The front of a laser cutter houses its electrics, and sheets roll in over the top. This piece is the housing's front, top and floor, between two end plates 2194 mm apart. Taking x from the middle, y from the front face and z from the shop floor, the top is at z = 730 and the underside at 170. An upright mounting panel stands from y = 359 to 362, with its top at z = 727; the bed frame starts at y = 370, but a strip welded on its front tube reaches forward to y = 366, from z = 725 to 730. The housing must lift off that panel, and is held by four M6 screws through the panel's foot at x = ±330 and ±1000, y = 337. Two doors fill 1890 x 455 mm, centred at z = 447.5. Five ball units sit at y = 190, 450 mm apart, each with two M5 screws 56 mm apart; a beam below takes their load. Build rate: 200 a year.

Front, top and floor are one bent sheet, so no seam lies where sheets slide or where dust settles. It is 3 mm DC01, laser-cut, bent and powder-coated after the end plates are welded on.

The top runs back over the mounting panel and turns down 35 mm behind it. This hook carries the housing while the four floor screws go in. Its outer face is at y = 365, which leaves 5 mm to the bed frame's front tube, but only about 1 mm to the strip on top of it.

The floor ends just short of the panel and has pressed-in M6 nuts, as 3 mm of sheet is too thin for that thread.

The door opening is 1894 x 459 mm, a 2 mm gap all round. The top front edge has a 20 mm radius, so an incoming sheet meets no sharp corner. The ball units' holes are plain 5.5 mm clearance holes, because their screws hold in the beam below.

The part in build123d (millimetres):

```python
"""Cabinet. Its top hooks over the mounting panel, and its floor is screwed to the panel's foot."""

from build123d import *

X, Y, Z = Vector(1, 0, 0), Vector(0, 1, 0), Vector(0, 0, 1)
CLEAR = {3: 3.4, 4: 4.5, 5: 5.5, 6: 6.6, 8: 9}  # ISO 273, medium
CLINCH = {4: 5.4, 5: 6.4, 6: 8.7}  # holes for self-clinching nuts, where sheet is thinner than its screw
STOUT = 3
HALF = 1100
DECK = 730
UNDER = 170
FRAME_FRONT = 370
END_GAP = 8
BALL_PITCH = 450
BALL_HOLES = (-28, 28)
DECK_BALL_Y = 190
DECK_BALL_X = [BALL_PITCH * (k - 2) for k in range(5)]
CABINET_DEEP, CABINET_EDGE, CABINET_LIP = FRAME_FRONT - END_GAP - STOUT, 20, 35
CABINET_FLOOR_SCREWS = [(x, CABINET_DEEP - 22) for x in (-1000, -330, 330, 1000)]
DOOR_X = 945
DOOR_Z = (220, 675)
DOOR_GAP = 2


def rods(points, way, d, length, mode=Mode.ADD):
    with Locations(*[Plane(p, z_dir=way) for p in points]):
        Cylinder(d / 2, length, align=(Align.CENTER, Align.CENTER, Align.MIN), mode=mode)


def holes(points, way, d, depth):
    rods(points, way, d, depth, Mode.SUBTRACT)


def outline(corners):
    """A sketch through the corners; a third number rounds that corner."""
    with BuildSketch(mode=Mode.PRIVATE) as sketch:
        Polygon(*[c[:2] for c in corners], align=None)
        for u, v, r in (c for c in corners if len(c) == 3):
            fillet(sketch.vertices().sort_by_distance((u, v, 0))[0], r)
    return sketch.sketch


def rectangle(u0, u1, v0, v1, r=None):
    return [(u, v, r) if r else (u, v) for u, v in ((u0, v0), (u1, v0), (u1, v1), (u0, v1))]


def across(axis, at):
    """The sketch plane square to an axis: (y, z) across x, (x, z) across y, (x, y) across z."""
    return {"x": Plane.YZ.offset(at), "y": Plane.XZ.offset(-at), "z": Plane.XY.offset(at)}[axis]


def prism(axis, start, end, corners, mode=Mode.ADD):
    extrude(across(axis, start) * outline(corners), end - start, dir={"x": X, "y": Y, "z": Z}[axis], mode=mode)


def cutout(axis, start, end, corners):
    prism(axis, start, end, corners, Mode.SUBTRACT)


def bent(axis, start, end, line, t):
    """Bent sheet: one face runs through the line, the metal lies to its left. The inner radius is t, or a corner's third number."""
    points = [Vector(c[:2]) for c in line]
    normals = [Z.cross(b - a).normalized() for a, b in zip(points, points[1:])]
    near, far = [line[0]], [tuple(points[0] + normals[0] * t)[:2]]
    for corner, point, a, b in zip(line[1:], points[1:], normals, normals[1:]):
        r, left = corner[2] if len(corner) == 3 else t, a.cross(b).Z > 0
        near.append((*corner[:2], r + t * left))
        far.append((*tuple(point + (a + b) * (t / (1 + a.dot(b))))[:2], r + t * (not left)))
    prism(axis, start, end, [*near, line[-1], tuple(points[-1] + normals[-1] * t)[:2], *far[::-1]])


inner, hook = HALF - STOUT, CABINET_DEEP + 2 * STOUT
with BuildPart() as cabinet:
    bent("x", -inner, inner, [(hook, DECK - CABINET_LIP), (hook, DECK), (0, DECK, CABINET_EDGE - STOUT), (0, UNDER), (CABINET_DEEP - STOUT - 1, UNDER)], STOUT)
    cutout("y", 0, STOUT, rectangle(-DOOR_X - DOOR_GAP, DOOR_X + DOOR_GAP, DOOR_Z[0] - DOOR_GAP, DOOR_Z[1] + DOOR_GAP, 2))
    holes([(x + h, DECK_BALL_Y, DECK) for x in DECK_BALL_X for h in BALL_HOLES], -Z, CLEAR[5], STOUT)
    holes([(x, y, UNDER) for x, y in CABINET_FLOOR_SCREWS], Z, CLINCH[6], STOUT)

result = cabinet.part
```
